A palletizing robot runs along a wall frame of two horizontal beams. This post joins them at the supply end and carries the electrical and air connections.

Datum: middle of the post's foot; x forward to the robot, y to the frame's end, z up.
- Both beams are 200 mm wide in x, with 1,588 mm clear between them.
- The frame ends at y = 75. A cable conduit is clipped to that end face with one M5 screw at x = -36, z = 238.
- On the back: a connector box on four M6 screws at y = ±50, z = 293 and 623, and an air unit on two M5 screws at y = ±45, z = 838.
- The robot passes in front of x = 130.
- With the robot at this end, the upper beam pulls forward with 2.2 kN and presses down with up to 4.5 kN.
- Dusty hall; 120 a year.

The forward pull decides the section. At the foot it makes 2.2 kN x 1.59 m = 3.5 kN m.

I take 200 x 150 x 3.5 mm S235 tube with the 200 mm side along the pull. The stress is about 25 MPa, and the top moves 1.0 mm if the post stands alone. A tube only 100 mm deep would move almost five times as far. The 200 mm side also matches the beams' width, so the post's walls stand over theirs.

The post is sawn square to 1,588 mm and welded between the beams.

A 3.5 mm wall is thin for threads that hold a box, so the holes take rivet nuts: 9 mm for M6 and 7 mm for M5. Six are in the back and one in the end face. The one in the end face is drilled before welding: the beams close both ends of the tube, and the heated air must get out or it blows through the last seam. The six in the back are drilled after welding, so they sit true to the finished frame.

The part in OpenSCAD (millimetres):

```openscad
// Supply post.

$fn = 96;

eps = 0.01;

// hole diameters of the flush rivet nuts in thin walls
RIVET_NUT_M5 = 7;
RIVET_NUT_M6 = 9;

FRAME_H = 1900;
FRAME_TUBE_W = 200;
FRAME_TUBE_H = 150;
FRAME_TUBE_WALL = 3.5;
FRAME_TUBE_R = 8;
FRAME_X = -FRAME_TUBE_W / 2;
FOOT_T = 12;
BEAM_TOP = FOOT_T + FRAME_TUBE_H;
POST_L = FRAME_H - FOOT_T - 2 * FRAME_TUBE_H;

// connector box
BOX_Z = 620;
BOX_HOLES = [for (y = [-50, 50], z = [-165, 165]) [y, z]];

AIR_Z = 1000;
SMALL_BOX_HOLES = [-45, 45];
CONDUIT_X = -160;
CLIP_TAB = 24;
CLIP_Z = 400;

// Rotations that turn a drill from +z to the given way
ALONG_X = [0, 90, 0];
ALONG_MINUS_Y = [90, 0, 0];

module drill(d, depth, way, points) {
    for (p = points)
        translate(p)
            rotate(way)
                translate([0, 0, -eps])
                    cylinder(d = d, h = depth + 2 * eps);
}

module rounded_rectangle(w, h, r) {
    offset(r = r)
        square([w - 2 * r, h - 2 * r], center = true);
}

module tube_section(w, h, wall, r) {
    difference() {
        rounded_rectangle(w, h, r);
        rounded_rectangle(w - 2 * wall, h - 2 * wall, r - wall);
    }
}

module supply_post() {
    difference() {
        linear_extrude(height = POST_L)
            tube_section(FRAME_TUBE_W, FRAME_TUBE_H, FRAME_TUBE_WALL, FRAME_TUBE_R);

        drill(RIVET_NUT_M6, FRAME_TUBE_WALL, ALONG_X,
              [for (p = BOX_HOLES) [FRAME_X, p[0], BOX_Z + p[1] - BEAM_TOP]]);
        drill(RIVET_NUT_M5, FRAME_TUBE_WALL, ALONG_X,
              [for (y = SMALL_BOX_HOLES) [FRAME_X, y, AIR_Z - BEAM_TOP]]);
        drill(RIVET_NUT_M5, FRAME_TUBE_WALL, ALONG_MINUS_Y,
              [[CONDUIT_X + CLIP_TAB - FRAME_X, FRAME_TUBE_H / 2, CLIP_Z - BEAM_TOP]]);
    }
}

supply_post();
```
